Two rods run over the open side of a wafer cassette in a spinning rotor. Each is fixed in the rear plate only, and its front end needs a rest against the outward pull.

- The rod's axis lies 100 mm from the spin axis, 22° to one side of the top. A soft PTFE sleeve, 12.7 mm across, covers it.
- The rotor's front plate is 8 mm thick. Its opening has a radius of 119 mm here. Toward the side, this arc ends 13.6 mm from the rod's radial line and turns into a straight edge.
- Wafers slide past during loading, 3.0 mm inside the sleeve. The rest may not come nearer to them than the sleeve does.
- At 2,000 rpm rod and sleeve pull with 0.14 x 0.1 x 209² = 610 N, of which the front end takes 3/8, or 230 N.
- Surroundings: deionised water, 90 °C, plates of 316L.
- Make 300 a year.

At speed the load points outward, so the rod needs backing on one side only. The rest is a tab with a half-round seat, 12.7 mm across, open toward the wafers. A closed eye with a 3 mm wall would touch them as they slide in.

The tab fills the 19 mm between the rod's axis and the opening's edge. Its outer end is cut to the 119 mm radius, so it lies close against the plate for welding. It widens from 16 mm at the seat to 24 mm. That is 12 mm to each side, inside the 13.6 mm where the arc ends.

At 6 mm thick, the seat presses on the soft sleeve with 230 / (12.7 x 6) = 3 MPa, and the tab stays within the plate's 8 mm.

The whole outline, seat included, is one laser cut from 316L plate. That is the rotor's own steel, so it welds to it and stands the water.

The part in OpenSCAD (millimetres):

```openscad
// Rod retainer. Its origin lies on the rod; x points outward.

$fn = 96;

MOUTH_R = 119;
ROD_R = 100;
RETAINER_T = 6;
SLEEVE_D = 12.7;

linear_extrude(RETAINER_T)
    difference() {
        intersection() {
            polygon([[0, -8], [6, -12], [25, -12], [25, 12], [6, 12], [0, 8]]);
            translate([-ROD_R, 0]) circle(r = MOUTH_R, $fn = 720);
        }
        circle(d = SLEEVE_D);
    }
```
